Lid and motor mount of a window robot's suction fan. X and Y from the fan's axis, Z away from the glass, in mm.

- Case: rim at Z 30, walls 1.8. Its spiral room passes (-0.6, -30.8), (-32, 0.6), (0.6, 33.3) and (34.5, -0.6), on arcs of radius 30.15, 31.4, 32.65 and 33.9. Its outlet, X 20.9 to 34.5, ends at Y -32, where a duct of equal height begins; cover that joint.
- Case screws, 3 mm: radius 41 at 60, 120, 240, 285 degrees.
- Motor, 35 W, seated at Z 32: pilot 9; three M2.5 threads on a 19 circle at 90, 210, 330 degrees; base 34 across, rotor 28 across up to Z 46.3, lead toward -Y.
- Robot's cover: underside Z 48, at radius 21 Z 48.3; pressed by hand.
- A lead 3.3 thick passes at X -28, Z 42.5, along Y.
- UL 94 V-0; 50,000 a year.

The rotor turns in the open close under a cover that people press on, so the lid has to guard it as well as carry the motor. A ring of 21 mm inner radius stands round the motor up to Z 47.8. That is 1.5 mm above the rotor and 0.5 mm below the cover, so the cover rests on the ring before it can touch the rotor. Eight gaps, about 4 mm wide, pass cooling air and the motor's lead.

The plate is 2 mm of moulded PC-ABS V0, with a 9.1 mm hole to centre the motor. A lip 1.2 mm high fits the spiral with 0.15 mm of play and places the lid, and so the wheel, in the case. The plate runs 3 mm past the outlet to cover the duct's joint.

A notched rib at X -28 holds the passing lead away from the rotor.

The part in CadQuery (millimetres):

```python
"""Fan lid."""

import math
import cadquery as cq

DRAFT = 0.6
CLEAR_D = 3.4
KEEL_T = 1.6
MOTOR_CLEAR_D = 2.8
FAN_TOP = 30
FAN_T = 1.8
FAN_LID_T = 2
VOLUTE_R, VOLUTE_STEP, OUTLET_Y, TONGUE_X, TONGUE_R, FAN_PLAY = 30, 1.25, -32, 21, 3, 0.15
FAN_SCREW_R, FAN_SCREW_ANGLES = 41, (60, 120, 240, 285)
FAN_SCREWS = [(FAN_SCREW_R * math.cos(math.radians(a)), FAN_SCREW_R * math.sin(math.radians(a))) for a in FAN_SCREW_ANGLES]
GUARD_R, GUARD_T, GUARD_TOP, GUARD_GAP = 21, 1.6, 47.8, 3.6  # keeps the leads and the cover off the rotor
FAN_PILOT = 9
FAN_PCD = 19
FAN_MOTOR_SCREWS = [(FAN_PCD / 2 * math.cos(math.radians(a)), FAN_PCD / 2 * math.sin(math.radians(a))) for a in (90, 210, 330)]
BATTERY_LEAD = (-28, 47, 42.5)  # where it leaves the pack, and the height at which it runs


def notch(width, x, y, z, way=1):
    """The room of a lead or hose that lies along y at x and z, open toward that way along z."""
    depth = 12
    return (
        cq.Workplane("XZ", origin=(x, y, z + way * (depth - width) / 2))
        .slot2D(depth, width, 90)
        .extrude(1.5, both=True)
    )


def volute(grow, z, height, mouth=OUTLET_Y):
    """A four-arc spiral that opens clockwise into an outlet toward -y."""
    s, r = VOLUTE_STEP / 2, VOLUTE_R + grow
    tongue = (TONGUE_X - grow, -s - math.sqrt(r**2 - (TONGUE_X - grow + s) ** 2))
    turns = [tongue, (-s, -s - r), (-3 * s - r, s), (s, 5 * s + r), (7 * s + r, -s)]
    spiral = (
        cq.Workplane("XY", origin=(0, 0, z))
        .moveTo(*tongue)
        .lineTo(tongue[0], mouth)
        .lineTo(turns[4][0], mouth)
        .lineTo(*turns[4])
    )
    for k in (3, 2, 1, 0):
        spiral = spiral.radiusArc(turns[k], -r - k * VOLUTE_STEP)
    return (
        spiral.close()
        .extrude(height)
        .edges(cq.selectors.NearestToPointSelector((*tongue, z + height / 2)))
        .fillet(TONGUE_R - grow)
    )


lid = volute(FAN_T + FAN_PLAY, FAN_TOP, FAN_LID_T, OUTLET_Y - 3)  # it laps over the duct
ear = cq.Workplane("XY", origin=(FAN_SCREW_R - 6, 0, FAN_TOP)).slot2D(20, 8).extrude(FAN_LID_T)
for turn in FAN_SCREW_ANGLES:
    lid = lid.union(ear.rotate((0, 0, 0), (0, 0, 1), turn))
lid = (
    lid.faces(">Z")
    .workplane(origin=(0, 0, 0))
    .pushPoints(FAN_SCREWS)
    .hole(CLEAR_D)
    .pushPoints([(0, 0)])
    .hole(FAN_PILOT + 0.1)
    .pushPoints(FAN_MOTOR_SCREWS)
    .hole(MOTOR_CLEAR_D)
)

# locating lip
lip = volute(0, FAN_TOP - 1.2, 1.2).cut(volute(-1.2, FAN_TOP - 1.2, 1.2, OUTLET_Y - 1))
lid = lid.union(lip)

top = FAN_TOP + FAN_LID_T
guard_h = GUARD_TOP - top
lean = guard_h * math.tan(math.radians(DRAFT))
guard = (
    cq.Workplane("XZ")
    .polyline([
        (GUARD_R - lean, top),
        (GUARD_R + GUARD_T, top),
        (GUARD_R + GUARD_T - lean, GUARD_TOP),
        (GUARD_R, GUARD_TOP),
    ])
    .close()
    .revolve(360, (0, 0, 0), (0, 1, 0))
)
# ways for cooling air and the motor's lead
ways = (
    cq.Workplane(cq.Plane(origin=(0, 0, GUARD_TOP), xDir=(1, 0, 0), normal=(0, 0, -1)))
    .polarArray(GUARD_R, 0, 360, 8)
    .rect(8, GUARD_GAP + 0.4)
    .extrude(guard_h, taper=DRAFT)
)
lid = lid.union(guard.cut(ways))

# clip of the battery's lead
x, _, z = BATTERY_LEAD
clip = (
    cq.Workplane("XY", origin=(x, 0, top))
    .placeSketch(cq.Sketch().rect(7, KEEL_T).vertices().fillet(0.3))
    .extrude(z + 2.5 - top, taper=DRAFT)
    .cut(notch(3.4, x, 0, z))
)
lid = lid.union(clip)

result = lid
```
